A wearer's finger pushes a piston into this cylinder body, which sends water through a hose to an artificial finger. All lengths count from the pin through its closed end, which needs a 4.9 mm hole. The pin has a collar 5.9 mm across, which reaches 0.7 mm into that end from either side. That end sits between two arms 8.2 mm apart, whose ends have a radius of up to 3.9 mm. The bore is 12.8 mm. The piston's rubber nose, 8.8 mm across and 1.8 mm long, stops against a floor 6.3 mm from the pin. A guide behind the piston reaches to 37.9 mm at the outer end of the stroke and must still be in the plain bore. The cap's skirt is 15.5 mm inside, with two windows 3 mm wide. The hose is 3 mm inside. The water reaches 4 bar and should be visible; the yearly need is 240,000.

With the floor only 6.3 mm from the pin, there is no length for a water passage behind it. The port therefore opens through the side wall, centred 7.3 mm from the pin. The piston's nose is much narrower than the bore, so a ring of water stays open in front of the port even when the nose rests on the floor.

Clear ABS shows the water. The outside is 15.4 mm to suit the cap, which leaves a 1.3 mm wall at 0.4 × 6.4 / 1.3 = 2 MPa. The round body starts 5 mm from the pin, just clear of the arms' ends.

The barrel ends at 39 mm. Its last millimetre is a lead-in that squeezes the seal's lips during assembly, and the guide stops 0.1 mm short of it. Two ramped lugs, 0.45 mm high, hold the cap. It is injection moulded, with one slide for the bore and one for the nipple.

The part in FreeCAD (millimetres):

```python
"""Master barrel."""

import math

import FreeCAD as App
import Part
from FreeCAD import Vector

BEAM_T = 7.8
HOLE_D, HOLE_SEAT, RECESS_D, RECESS_H = 4.9, 2.4, 6.2, 0.8
DRAFT, HOLE_DRAFT = 0.6, 1.5
SLOPE, HOLE_SLOPE = (math.tan(math.radians(angle)) for angle in (DRAFT, HOLE_DRAFT))
MASTER = dict(eye=8, outer=15.4, bore=12.8, start=5, floor=6.3, end=39, port=7.3)
LUG_H, LUG_W, LUG_L = 0.45, 2.6, 2  # the cap's skirt stretches by 1.5 % over two ramped lugs, which then stand in its windows
NIPPLE_D, NIPPLE_BARB_D, NIPPLE_BARB_L, NIPPLE_BORE, NIPPLE_L = 3.4, 3.8, 2.2, 1.6, 5  # for a hose 3 x 4.3


def drafted(size, height):
    """The eye's outline raised to both sides of the parting, with draft."""
    sections = []
    for z in (-height / 2, 0, height / 2):
        inset = abs(z) * SLOPE
        r, end = size["eye"] / 2 - inset, size["start"] + 0.5 - inset
        arc = Part.Arc(Vector(0, r, z), Vector(-r, 0, z), Vector(0, -r, z)).toShape()
        sides = Part.makePolygon([Vector(0, -r, z), Vector(end, -r, z), Vector(end, r, z), Vector(0, r, z)])
        sections.append(Part.Wire([arc] + sides.Edges))
    return Part.makeLoft(sections, True, True)


def rolled(profile):
    """A profile (x, radius) turned about X."""
    points = [Vector(x, r, 0) for x, r in profile]
    face = Part.Face(Part.makePolygon(points + points[:1]))
    return face.revolve(Vector(0, 0, 0), Vector(1, 0, 0), 360)


def pin_hole(length=BEAM_T, beyond=1, slope=HOLE_SLOPE, seat=HOLE_SEAT):
    """The room of a round hole along Z: a straight seat in the middle, draft beyond it, and a recess at each mouth for a pin's collar or lip."""
    land = length / 2 - RECESS_H
    drawn = [(HOLE_D / 2, seat / 2), (HOLE_D / 2 + (land - seat / 2) * slope, land)]
    half = [*drawn, (RECESS_D / 2 - RECESS_H * slope, land), (RECESS_D / 2 + beyond * slope, length / 2 + beyond), (0, length / 2 + beyond)]
    points = [Vector(r, 0, z) for r, z in half] + [Vector(r, 0, -z) for r, z in reversed(half)]
    face = Part.Face(Part.makePolygon(points + points[:1]))
    return face.revolve(Vector(0, 0, 0), Vector(0, 0, 1), 360)


def barrel_room(size):
    """The bore and its lead-in for the seal."""
    r = size["bore"] / 2
    return rolled([(size["floor"], 0), (size["floor"], r), (size["end"] - 1, r), (size["end"], r + 0.3), (size["end"], 0)])


def port_room(size):
    return Part.makeCylinder(NIPPLE_BORE / 2, size["outer"] / 2 + NIPPLE_L, Vector(size["port"], -1, 0), Vector(0, -1, 0))


size = MASTER

r = size["outer"] / 2
barrel = rolled([(size["start"] - 0.2, 0), (size["start"], r - 0.5), (size["start"] + 0.5, r), (size["end"], r), (size["end"], 0)])
lug = drafted(size, BEAM_T)

tip, barb = r + NIPPLE_L, r + NIPPLE_L - NIPPLE_BARB_L
nipple = rolled([(1, 0), (1, NIPPLE_D / 2), (barb, NIPPLE_D / 2), (barb, NIPPLE_BARB_D / 2), (tip, NIPPLE_D / 2 - 0.1), (tip, 0)])
nipple.Placement = App.Placement(Vector(size["port"], 0, 0), App.Rotation(Vector(0, 0, 1), -90))

catch = size["end"] - LUG_L
catches = rolled([(catch, 0), (catch, r + LUG_H), (catch + 0.5, r + LUG_H), (size["end"], r - 0.05), (size["end"], 0)])
catches = catches.common(Part.makeBox(2 * size["end"], LUG_W, 2 * size["outer"], Vector(0, -LUG_W / 2, -size["outer"])))

piece = barrel.fuse(lug).fuse(nipple).fuse(catches).removeSplitter()
piece = piece.cut(pin_hole()).cut(barrel_room(size)).cut(port_room(size))

result = piece.removeSplitter()
Part.show(result)
```
